A bicycle hub steps its speed up by about 1.2, 1.4 or 1.6 when one of three suns, of 36, 42 or 48 teeth, is held, and three of these planets carry the motion from the held sun to a 78-tooth ring gear. All teeth are module 0.7, 20 degrees, and their profile shifts are still free; planet centres lie 22.2 mm from the axis. From the carrier's lower cheek, the ring reaches up to 5.5 mm and the 48-tooth sun to 5.7, the 42-tooth sun spans 5.8 to 10.2, the 36-tooth sun 10.3 to 13.9, and the upper cheek is at 14. Each planet turns in grease on a 4.97 mm pin and takes up to 1.0 kN from the ring gear; the hub line uses 600,000 a year.

The ring gear and the largest sun share one step, so that ratio is 1 + 48/78 = 1.615 whatever the step's size. I give it 14 teeth, which suits 22.2 mm centres. Steps of 18 and 29 teeth then give 1 + 42/18 x 14/78 = 1.419 and 1 + 36/29 x 14/78 = 1.223. Profile shifts of 0.5, 1.03 and -0.3 help to put all meshes on the one centre distance.

The widths are 6.1, 4.4 and 3.3 mm. The 14-tooth step is the widest because it takes the ring's load in every ratio. About 1.8 mm of metal remains between its roots and the 5 mm bore.

No hob can cut a step beside a larger one, so the gear is metal injection moulded in 16MnCr5, with the steps growing toward one end, then hardened and honed. One tooth of each step lines up with a timing mark. All the mating tooth counts divide by three, so three identical planets fit.

CAD program (FreeCAD, mm):

```python
"""Upper planet."""

import math

import FreeCAD as App
import Part
from FreeCAD import Vector


class Gear:
    def __init__(self, teeth, shift, addendum, depth=0.9):
        self.teeth = teeth
        self.shift = shift
        self.addendum = addendum
        self.depth = depth


step_14 = Gear(14, 0.5, 0.95)
step_18 = Gear(18, 1.03, 0.72, 1.2)
step_29 = Gear(29, -0.3, 0.9)
module, pressure_angle, backlash = 0.7, 20, 0.07  # the backlash comes off each gear
edge = 0.3
pin_d = 5
upper_steps = [(step_14, 6.1), (step_18, 4.4), (step_29, 3.3)]
mark_d, mark_depth = 0.8, 0.3  # timing mark under the largest step


def polar(r, angle):
    return Vector(r * math.cos(math.radians(angle)), r * math.sin(math.radians(angle)), 0)


def tip_d(gear):
    return module * (gear.teeth + 2 * gear.shift + 2 * gear.addendum)


def spline(points):
    curve = Part.BSplineCurve()
    curve.interpolate(points)
    return curve.toShape()


def tangent_arc(start, tangent, end):
    chord = end - start
    # the middle of the arc lies halfway between the directions of tangent and chord
    toward = Vector(tangent).normalize() + chord * (1 / chord.Length)
    middle = start + toward * (chord.Length / toward.dot(toward))
    return Part.Arc(start, middle, end).toShape()


def gear_face(gear, z):
    """Involute teeth, one on +x, whose fully round roots are tangent to the flanks."""
    alpha, tip = math.radians(pressure_angle), tip_d(gear) / 2
    base = module * gear.teeth / 2 * math.cos(alpha)
    foot = max(module * (gear.teeth / 2 + gear.shift - gear.depth), base + 0.02)
    half = (math.pi / 2 + 2 * gear.shift * math.tan(alpha) - backlash / module) / gear.teeth + math.tan(alpha) - alpha
    first, last = (math.tan(math.acos(base / r)) for r in (foot, tip))
    rolls = [first + (last - first) * k / 6 for k in range(7)]
    # (radius, angle from the middle of the tooth), from foot to tip
    flank = [(base * math.hypot(1, roll), math.degrees(half - roll + math.atan(roll))) for roll in rolls]
    pitch = 360 / gear.teeth

    edges = []
    for k in range(gear.teeth):
        middle = k * pitch
        rising = [polar(r, middle - a) for r, a in flank]
        falling = [polar(r, middle + a) for r, a in reversed(flank)]
        next_foot = polar(flank[0][0], middle + pitch - flank[0][1])
        down = spline(falling)
        edges += [
            spline(rising),
            Part.Arc(rising[-1], polar(tip, middle), falling[0]).toShape(),
            down,
            tangent_arc(falling[-1], down.tangentAt(down.LastParameter), next_foot),
        ]
    return Part.Face(Part.Wire(edges)).translated(Vector(0, 0, z))


steps = []
z = 0
for gear, width in upper_steps:
    steps.append(gear_face(gear, z).extrude(Vector(0, 0, width)))
    z += width
part = steps[0].multiFuse(steps[1:])

mark = Part.makeCylinder(mark_d / 2, mark_depth, Vector(tip_d(gear) / 2 - 2.5 * module, 0, z - width))

# pin bore, chamfered at the bottom
bore = Part.makeCylinder(pin_d / 2, z)
chamfer = Part.makeCone(pin_d / 2 + edge, pin_d / 2, edge)

result = part.cut(mark).cut(bore).cut(chamfer)
Part.show(result)
```
